In seven hinges of a posable robotic hand, disc springs press on a moving steel or aluminium lug. If the springs or the screw's head rubbed on the lug, each movement could turn the screw and lose its setting. A part between them has to prevent that.

- It sits on the pivot's 3.99 mm shank, under springs of 8 mm outside diameter that press with 185 N, or 269 N when flat.
- A fixed 2 mm pin stands parallel to the pivot, at 5.3 mm in two of the hinges and at 6.3 mm in five. One part should suit all.
- It must slide freely along pin and pivot as the springs move.
- Its lug side is a dry friction face that carries up to 0.15 N m.
- Room: 8.9 mm from the pivot toward the pin, 4.3 mm to the other sides.

A year's hands take 140.

A washer that can't turn does the job: the lug rubs on it, while the springs and the screw above stay still. Phosphor bronze runs dry on steel and aluminium. The part is flat, so it is laser-cut from 0.8 mm sheet, its bore reamed in a jig, and tumbled.

The round part is 8 mm wide, so it backs the whole spring. The reamed 4.03 mm bore keeps it centred on the shank.

A tab on one side holds the fixed pin. Its slot is 2.2 mm wide with end centres at 5.2 and 6.4 mm, so it takes both pin distances and one shape serves all seven hinges. The 0.1 mm of play on each side lets it slide.

At 5.3 mm, 0.15 N m puts about 28 N on the pin. The 1 mm of bronze left round the slot carries that easily. The tab ends 8.5 mm from the pivot, inside the room given.

The part in CadQuery (millimetres):

```python
"""Tab washer."""

import math
import cadquery as cq

HEAVY_M = 4
REAM_OVER = 0.03
HEAVY_BORE = HEAVY_M + REAM_OVER
TAB_T, TAB_EYE, TAB_SLOT, TAB_REACH = 0.8, 2.1, 2.2, (5.2, 6.4)  # the tab washer sits on the stop pin, and keeps a joint's friction off its pivot's head
FRAME_SPRING_D = 8


def outline(discs):
    """A closed line drawn taut, anticlockwise, round discs (x, y, radius); a negative radius gives a hollow corner."""
    normals = [math.atan2(b[1] - a[1], b[0] - a[0]) - math.acos((a[2] - b[2]) / math.dist(a[:2], b[:2])) for a, b in zip(discs, discs[1:] + discs[:1])]
    spot = lambda disc, angle: (disc[0] + disc[2] * math.cos(angle), disc[1] + disc[2] * math.sin(angle))
    line = cq.Workplane("XY").moveTo(*spot(discs[0], normals[-1]))
    for k, disc in enumerate(discs):
        way = math.copysign(1, disc[2])
        sweep = way * (way * (normals[k] - normals[k - 1]) % math.tau)
        if 1e-6 < abs(sweep) < math.tau - 1e-6:
            line = line.threePointArc(*(spot(disc, normals[k - 1] + sweep * f) for f in (0.5, 1)))
        line = line.lineTo(*spot(discs[(k + 1) % len(discs)], normals[k]))
    return line.close()


washer = (
    outline([(0, 0, FRAME_SPRING_D / 2), (4.6, -TAB_EYE - 1, -1), (TAB_REACH[1], 0, TAB_EYE), (4.6, TAB_EYE + 1, -1)])
    .extrude(TAB_T)
    .faces(">Z")
    .workplane(origin=(0, 0, 0))
    .hole(HEAVY_BORE)
    .pushPoints([(sum(TAB_REACH) / 2, 0)])
    .slot2D(TAB_REACH[1] - TAB_REACH[0] + TAB_SLOT, TAB_SLOT)
    .cutThruAll()
)

result = washer
```
